A parcel latch needs a holder for its servo and two switches, under a metal deck. The origin is on the servo's shaft, midway through the horn's thickness, y toward the servo's case, z up. The deck's underside is at z 10.5, with M3 threads at x -42, 24 and 71, y 26. The belly floor is at z -14.5. The standard servo, 40.4 x 20 mm, gives 3.2 N m; its ears seat at y 13.9, with holes at x -34.85 and 14.65, z ±5. Its horn, 4 mm thick, must rest at x 8, z -5.4 when shut. The servo's travel is set to touch there lightly, with 20 N at most. The switches have two 2 mm holes 6.5 mm apart: one pair level, at x 39, y 13.9, z 0; one upright, at x 71.8, y 2.9, z 1.5. Their leads need a way through. We build 50 a year.

Seats in three planes, pegs and a stop have to keep their places relative to one shaft, so they belong in one piece. PA12 powder prints it without tooling.

The body is a wall 8 mm thick and 24 mm high, between floor and deck. A pocket 41 mm wide, open at the top, takes the servo from above, and the deck then closes it. At stall the two screws of each ear share about 3.2 / 0.0495 = 65 N, which tapping screws in 2.3 mm pilot holes hold. Three lugs, 5 mm thick, meet the deck's threads.

A finger, 6 mm wide and 3.2 mm thick, reaches under the horn and carries the stop. With 20 N at 14 mm it bends with about 27 MPa. It would not survive the servo's full torque, so the travel setting matters.

The switches sit on 1.9 mm pegs, the upright one on a block brought forward to its seat. The pegs only place them; silicone holds them on. A 4 mm hole passes the leads.

The model, in OpenSCAD:

```openscad
// Servo cradle. Here z starts at the underside of the belly floor, so the servo's shaft lies at z 16; x and y are the brief's.

$fn = 96;
eps = 0.01;

CLEAR = 3.4;
PILOT = 2.3;
FLOOR_T = 1.5;
DECK_Z = 29.5;
DECK_T = 3;
HOOK_T = 4;
SERVO_Z = 16;
CRANK = 8;
CRANK_SHUT = -10;
SERVO_EARS = 13.9;
SERVO_CASE = [40.4, 20, 36.7];
SERVO_HOLES = [[-34.85, 14.65], [-5, 5]];
CRADLE_SCREWS = [-42, 24, 71];
CRADLE_SCREW_Y = 26;
CRADLE_T = 8;
CRADLE_LUG = 5;
LINK_W = 8;
SWITCH_CASE = [12.8, 6.5, 5.8];
SWITCH_PITCH = 6.5;
PARCEL_LEAD = [48, 22.5];
PARCEL_SWITCH = [39, 16];
SHUT_SWITCH = [71.8, 17.5];
CRANK_PIN = [CRANK * cos(CRANK_SHUT), CRANK * sin(CRANK_SHUT)];

top = DECK_Z - DECK_T;
low = FLOOR_T + 1;
sill = SERVO_Z - SERVO_CASE[1] / 2 - 0.3;
stop = SERVO_Z + CRANK_PIN[1] - LINK_W / 2;

module switch_pins(at, y, turn) {
    translate([at[0], y, at[1]])
        rotate([90, 0, 0])
            rotate(turn)
                for (side = [-1, 1])
                    translate([side * SWITCH_PITCH / 2, 0, -eps])
                        cylinder(r = 0.95, h = 5 + eps);
}

// A hole along y, right through the cradle's plate
module plate_hole(x, z, r) {
    translate([x, SERVO_EARS + CRADLE_T + eps, z])
        rotate([90, 0, 0])
            cylinder(r = r, h = CRADLE_T + 2 * eps);
}

module servo_window() {
    width = SERVO_CASE[0] + 0.6;
    middle = (SERVO_HOLES[0][0] + SERVO_HOLES[0][1]) / 2;
    translate([middle - width / 2, SERVO_EARS - eps, sill])
        cube([width, CRADLE_T + 2 * eps, 30]);
}

difference() {
    union() {
        translate([CRADLE_SCREWS[0] - 5, SERVO_EARS, low])
            cube([CRADLE_SCREWS[2] - CRADLE_SCREWS[0] + 10, CRADLE_T, top - low]);

        // the horn lies on this stop, past centre
        translate([CRANK_PIN[0] - 2, -HOOK_T / 2, low]) {
            cube([6, SERVO_EARS + HOOK_T, sill - low]);
            cube([6, HOOK_T, stop - low]);
        }

        translate([SHUT_SWITCH[0] - 4, SWITCH_CASE[2] / 2, SHUT_SWITCH[1] - 7])
            cube([8, SERVO_EARS, 13]);

        switch_pins(PARCEL_SWITCH, SERVO_EARS, 180);
        switch_pins(SHUT_SWITCH, SWITCH_CASE[2] / 2, 90);

        for (x = CRADLE_SCREWS)
            translate([x - 5, CRADLE_SCREW_Y - 4.5, top - CRADLE_LUG])
                cube([10, 9, CRADLE_LUG]);
    }

    servo_window();

    plate_hole(PARCEL_LEAD[0], PARCEL_LEAD[1], 2);

    for (x = SERVO_HOLES[0], z = SERVO_HOLES[1])
        plate_hole(x, SERVO_Z + z, PILOT / 2);

    for (x = CRADLE_SCREWS)
        translate([x, CRADLE_SCREW_Y, top - CRADLE_LUG - eps])
            cylinder(d = CLEAR, h = CRADLE_LUG + 2 * eps);
}
```
